- Damps a small oil-filled shock absorber by making the oil pass from one side to the other.
- Datum: the shaft's axis and the upper face of the lower clip.
- Cylinder: acetal, 5.8 mm bore, straight.
- Shaft: 2 mm, stainless steel.
- Two spring clips on the shaft, 4 mm outside diameter, face each other 1.5 mm apart and hold the piston.
- Fluid: silicone oil; the damping is tuned by its grade.
- Load: up to 68 N along the shaft at a hard landing, if the oil carries it all.
- Must slide without scoring the bore.
- Four shocks a car, 80,000 pistons a year.

The clips set the thickness at 1.5 mm. The diameter is 5.6 mm, so 0.1 mm of oil film remains all round and the piston does not bind in the bore. The hole is 2.15 mm for the 2 mm shaft.

Acetal keeps its size in oil. Dry, it would wear against the cylinder, which is acetal too, but here the silicone oil lubricates the pair. At 80,000 a year it is moulded flat, gated on a face outside the clip, so that no gate mark touches the bore.

Two round notches in the rim, of 0.6 mm radius, pass most of the oil. Each opens about 0.42 mm² of the disc. The film round the edge passes much less, because flow through a narrow gap falls with the cube of its width. The notches start 2.3 mm from the axis, beyond the clips' 2 mm radius, so the clips never cover them.

At 68 N a clip presses on the face with about 9 MPa, which acetal bears easily. The damping itself must be tested with oil.

The part in OpenSCAD (millimetres):

```openscad
// Piston.

$fn = 96;

SHOCK_BORE = 5.8;
SHAFT_BORE = 2.15;
PISTON_T = 1.5;

// the oil passes here
module passages() {
    for (x = [SHOCK_BORE / 2, -SHOCK_BORE / 2])
        translate([x, 0])
            circle(r = 0.6);
}

linear_extrude(height = PISTON_T)
    difference() {
        circle(d = SHOCK_BORE - 0.2);
        circle(d = SHAFT_BORE);
        passages();
    }
```
